A bench soldering machine carries its head on an upright column that is only 12.7 mm thick. This part stiffens the joint between column and base plate.

- Datum: the column's rear face, its centreline and the top of the plate.
- The column is 56 mm wide. Its rear face has two M5 threads, 8 mm deep, 7 mm each side of the centreline and 17 mm up.
- The plate has two 6.6 mm holes for M6 screws from below, 12.5 mm behind the rear face and 18 mm each side of the centreline.
- Two more M6 screws hold the column itself, in the middle of its thickness.
- Worst load: 62 N upward, 116 mm in front of the column's front face.
- Dry indoor bench; 1,200 a year.

The load tips the column backward, so the question is how far behind it the foot reaches. Alone, the column would pivot on its rear edge, 6.35 mm from its screws, and pull them with 62 x 128.7 / 6.35 = 1,257 N. A block 25 mm deep moves the pivot back, and the pull falls to 62 x 153.7 / 31.35 = 304 N, shared by two screws.

I mill it from 6061 bar, as a plain block 56 mm wide like the column and 27 mm high. The M5 holes are counterbored 6.5 mm from the rear. That leaves 18.5 mm under the heads, so a 25 mm screw enters the column by 6.5 mm of its 8 mm thread. The M6 threads underneath are 14 mm deep, more than twice their diameter, which suits aluminium.

The model, in build123d:

```python
"""Foot block."""

from build123d import *

X = Vector(1, 0, 0)
Z = Vector(0, 0, 1)
PITCH = {3: 0.5, 4: 0.7, 5: 0.8, 6: 1.0, 8: 1.25, 10: 1.5}
CLEAR = {3: 3.4, 4: 4.5, 5: 5.5, 6: 6.6}
COUNTERBORE = {3: 6, 4: 8, 5: 9.5}
COLUMN_W = 56
COLUMN_BOLT_Y = 18
HEEL_L, HEEL_H, HEEL_BOLT_Y, HEEL_BOLT_Z, HEEL_SEAT = 25, 27, 7, 17, 18.5


def about(size, middle=0):
    return middle - size / 2, middle + size / 2


def block(xs, ys, zs, mode=Mode.ADD, r=0, along=Axis.Z):
    """A box between these limits; r rounds its edges along one axis."""
    low = [min(v) for v in (xs, ys, zs)]
    box = Solid.make_box(*(max(v) - min(v) for v in (xs, ys, zs)), Plane(origin=low))
    add(box.fillet(r, box.edges().filter_by(along)) if r else box, mode=mode)


def boss(point, way, d, length, mode=Mode.ADD):
    add(Solid.make_cylinder(d / 2, length, Plane(origin=point, z_dir=way)), mode=mode)


def hole(point, way, d, depth):
    boss(point, way, d, depth, Mode.SUBTRACT)


def tapped(point, way, d, depth):
    """A blind thread, with the tap drill three pitches deeper."""
    hole(point, way, d, depth)
    hole(point, way, d - PITCH[d], depth + 3 * PITCH[d])


def counterbored(point, way, d, depth, sink):
    hole(point, way, CLEAR[d], depth)
    hole(point, way, COUNTERBORE[d], sink)


with BuildPart() as heel:
    block((0, HEEL_L), about(COLUMN_W), (0, HEEL_H))
    for s in (-1, 1):
        counterbored((HEEL_L, s * HEEL_BOLT_Y, HEEL_BOLT_Z), -X, 5, HEEL_L, HEEL_L - HEEL_SEAT)
        tapped((HEEL_L / 2, s * COLUMN_BOLT_Y, 0), Z, 6, 14)

result = heel.part
```
